Design the holder for a robotic mower's two charging contacts. Datum: the mower's centre line, the top face of two lugs, and the line through their screws.

- Lugs: 12 mm wide, 3.9 mm screws from above, 35 mm each side of centre.
- Behind the screws: a rim at 5.4 mm, from the lugs' face to 9 mm below it. Above that face there is 15 mm free.
- Room: 20 mm forward, 22 down, 30 up.
- The dock's tongue, 30 mm wide, enters from the front, centred 6 mm up. The mower can push with 60 N.
- Contacts: bronze leaves 11 mm wide, their feet upright across the tongue's path, each held by a 2.9 × 9.5 mm screw from the front, 7 mm off centre and 6 mm up. Their free tips must be stopped 20 mm off centre.
- Leads leave upward.

It carries 25.7 V and 2 A in rain and wet grass. Yearly need: 20,000.

The contacts need an insulating back wall, and their tips need a stop on each side, so the part becomes a box open to the front and top. The leads leave through the open top. PA6-GF30 is stiff and holds the small screws well.

The room inside is 40 mm wide, which puts the side walls 20 mm off centre as stops for the leaves. Walls are 3 mm and the back 2.5. Bosses behind the back give each contact screw a 9.5 mm hole. A rib parts the two contacts, and a ledge 0.2 mm under their edges keeps them from turning as the screws are driven.

Two 3 mm ears lie on the lugs, joined by a web behind the box. The back stands 0.4 mm from the rim, but the 4.4 mm ear holes have only 0.25 mm of play round their screws, so the ears take a docking push alone. Each bears 30 N, 12 mm from its screw to the box: 360 N mm on a section 3 mm high and 11 deep, or 6 MPa, where damp PA6-GF30 bears about 100. The floor steps up toward the back and is hollow behind.

Everything has draft along the docking direction. Only the two ear holes need sliding pins.

The part in FreeCAD (millimetres):

```python
"""Contact carrier, in its place on the mower: the nose points to -y, the mower's left to +x.
The lugs' top face lies at z = 147.5, and the line through their screws at y = -395."""

import math
import FreeCAD as App
import Part
from FreeCAD import Vector

SIDES = (1, -1)
DRAFT = 1.0
SPLIT = 144
SKIN = 3.5  # thickness of the lugs
CLEAR = 4.4
SMALL_BOSS = 7
SMALL_PILOT = 2.3


def slope(height, angle=DRAFT):
    return abs(height) * math.tan(math.radians(angle))


def both(*places):
    """Each place on the left, then each on the right."""
    return [(side * x, *rest) for side in SIDES for x, *rest in places]


def outline(x0, x1, low, high, radius=0.0, grow=0.0, z=0.0):
    """An anticlockwise rectangle with round corners, grown by grow."""
    x0, x1, low, high = x0 - grow, x1 + grow, low - grow, high + grow
    if not radius:
        corners = [Vector(x1, low, z), Vector(x1, high, z), Vector(x0, high, z), Vector(x0, low, z)]
        return Part.makePolygon(corners + corners[:1])
    r = radius + grow
    centres = [(x1 - r, low + r), (x1 - r, high - r), (x0 + r, high - r), (x0 + r, low + r)]
    arcs = [
        Part.ArcOfCircle(Part.Circle(Vector(x, y, z), Vector(0, 0, 1), r), (i - 1) * math.pi / 2, i * math.pi / 2)
        for i, (x, y) in enumerate(centres)
    ]
    edges = []
    for a, b in zip(arcs, arcs[1:] + arcs[:1]):
        edges += [a.toShape(), Part.LineSegment(a.EndPoint, b.StartPoint).toShape()]
    return Part.Wire(edges)


def block(x0, x1, low, high, radius, root, tip, draft=DRAFT):
    """A drafted prism that has its outline at the height root and narrows toward the height tip."""
    wires = [outline(x0, x1, low, high, radius, grow, z) for grow, z in ((0, root), (-slope(tip - root, draft), tip))]
    return Part.makeLoft(wires, True, True)


def peg(place, root, tip, d, draft=DRAFT):
    """A drafted boss or core pin, d across at its tip."""
    return Part.makeCone(d / 2 + slope(tip - root, draft), d / 2, abs(tip - root),
                         Vector(*place[:2], root), Vector(0, 0, tip - root))


def pin(place, root, tip, d):
    return Part.makeCylinder(d / 2, abs(tip - root), Vector(*place[:2], root), Vector(0, 0, tip - root))


def pilot(place, mouth, floor, d):
    """The cored hole for a thread-forming screw, d across where the screw grips."""
    return peg(place, mouth, floor, d + 0.1 - 2 * slope(floor - mouth, 0.6), 0.6)


def rib(a, b, root, tip, thick=2.4):
    """A drafted rib from a to b, either upright or level."""
    dx, dy = (thick / 2, 0) if a[0] == b[0] else (0, thick / 2)
    return block(a[0] - dx, b[0] + dx, a[1] - dy, b[1] + dy, 0, root, tip, draft=0.6)


EAR = 3
CARRIER_SCREW, LUG_WIDE = (35, -395), 12
CARRIER_BACK, CARRIER_Z = -390, SPLIT + SKIN  # its ears lie on the two lugs
CARRIER_PLANE = App.Placement(Vector(0, CARRIER_BACK, 0), App.Rotation(Vector(1, 0, 0), 90))
CARRIER_ROOM, CARRIER_LOW, CARRIER_TOP, CARRIER_DEEP, CARRIER_WALL = 40, 130, 168, 21, 3
CONTACT_AT, SILL_TOP, SILL_DEEP = (7, 153.5, 2.5), 140, 11  # a contact's screw on the back wall; the floor steps up toward the back
CONTACT_WIDE = 11


def carrier_ear_holes():
    return [pin(p, CARRIER_Z, CARRIER_Z + EAR, CLEAR) for p in both(CARRIER_SCREW)]


half, floor, (_, contact_z, back) = CARRIER_ROOM / 2, CARRIER_LOW + CARRIER_WALL, CONTACT_AT
ear_end, ledge = CARRIER_SCREW[0] + LUG_WIDE / 2, contact_z - CONTACT_WIDE / 2 - 1.2

# drawn lying on its back, with the height along y and the depth along z
carrier = block(-half - CARRIER_WALL, half + CARRIER_WALL, CARRIER_LOW, CARRIER_TOP, 2, 0, CARRIER_DEEP, draft=0.6)
carrier = carrier.multiFuse([
    block(-ear_end, ear_end, CARRIER_Z, CARRIER_Z + high, 0, 0, tip, draft=0.55)
    for high, tip in ((EAR, LUG_WIDE - 1), (11, -back))
]).removeSplitter()  # the ears, and the web behind them
carrier = carrier.cut(block(-half, half, floor, CARRIER_TOP + 5, 1, back, CARRIER_DEEP, draft=-0.6))
carrier = carrier.fuse(block(-half - 1, half + 1, floor - 1, SILL_TOP, 0, back, SILL_DEEP)).removeSplitter()
carrier = carrier.cut(block(1 - half, half - 1, floor, SILL_TOP - back, 1, 0, SILL_DEEP - back))
# a rib parts the two contacts, and a ledge keeps them from turning
carrier = carrier.multiFuse([
    rib(a, b, back, back + high, 2)
    for a, b, high in (((0, ledge), (0, CARRIER_TOP - 3), 4), ((2 - half, ledge), (half - 2, ledge), 2))
]).removeSplitter()
carrier = carrier.multiFuse([peg(p, -back, -7, SMALL_BOSS) for p in both(CONTACT_AT)]).removeSplitter()
carrier = carrier.cut([pilot(p, back, -7, SMALL_PILOT) for p in both(CONTACT_AT)])

# stood up in its place, where the ear holes run upright
carrier = carrier.transformed(CARRIER_PLANE.toMatrix())
carrier = carrier.cut(carrier_ear_holes()).removeSplitter()

result = carrier
Part.show(result)
```
